Four of these join a mower's steel cutting deck to the cranks that raise it, which makes 2,400 a year. Taking the 10 mm pivot pin's axis as datum, the deck's flat top lies 15 mm below; the crank is a plate whose near face is 7 mm from the underside of the pin's head, and the part fits between the two with about 1 mm of play. If the deck runs into a stump the part takes 820 N along the machine, and on a 45 degree bank 160 N sideways, among grit and wet grass.

A 7 mm space with 1 mm of play settles the thickness: 6 mm plate, in S235 because it is welded to the deck. Laser cutting gives the outline and the 10.3 mm pin hole in one pass, and the hole is masked when the part is powder coated.

Round the hole the eye has an 11 mm radius, which leaves nearly 6 mm of metal. The foot is 37 mm long, well beyond the eye, to lengthen the weld. With 820 N at 15 mm height the foot sees 12.3 N m on a modulus of 6 × 37² / 6 = 1,369 mm³, only 9 MPa, and the pin bears at 14 MPa.

Sideways the plate is weaker: 160 N × 15 mm on 222 mm³ gives 11 MPa. Both are low, so the size follows from the pin and the weld more than from strength.

The part in CadQuery (millimetres):

```python
"""Deck lug."""

import math
import cadquery as cq

PLATE = 6
PIN_PLAY = 0.3
DECK_PIN = 10
LUG_H = 15


def polar(r, degrees):
    return r * math.cos(math.radians(degrees)), r * math.sin(math.radians(degrees))


def make_deck_lug():
    eye_r = 11
    toe_x, toe_z, toe_r = 23, 3 - LUG_H, 3

    # angle of the outward normal on the sloping edge, tangent to the toe and the eye
    normal = math.degrees(math.atan2(-toe_z, -toe_x) - math.acos((toe_r - eye_r) / math.hypot(toe_x, toe_z)))

    def on_toe(degrees):
        x, z = polar(toe_r, degrees)
        return toe_x + x, toe_z + z

    return (
        cq.Workplane("XZ")
        .moveTo(-eye_r, -LUG_H)
        .lineTo(toe_x + toe_r, -LUG_H)
        .lineTo(toe_x + toe_r, toe_z)
        .threePointArc(on_toe(normal / 2), on_toe(normal))
        .lineTo(*polar(eye_r, normal))
        .threePointArc(polar(eye_r, (normal + 180) / 2), (-eye_r, 0))
        .close()
        .moveTo(0, 0)
        .circle((DECK_PIN + PIN_PLAY) / 2)
        .extrude(PLATE / 2, both=True)
    )


result = make_deck_lug()
```
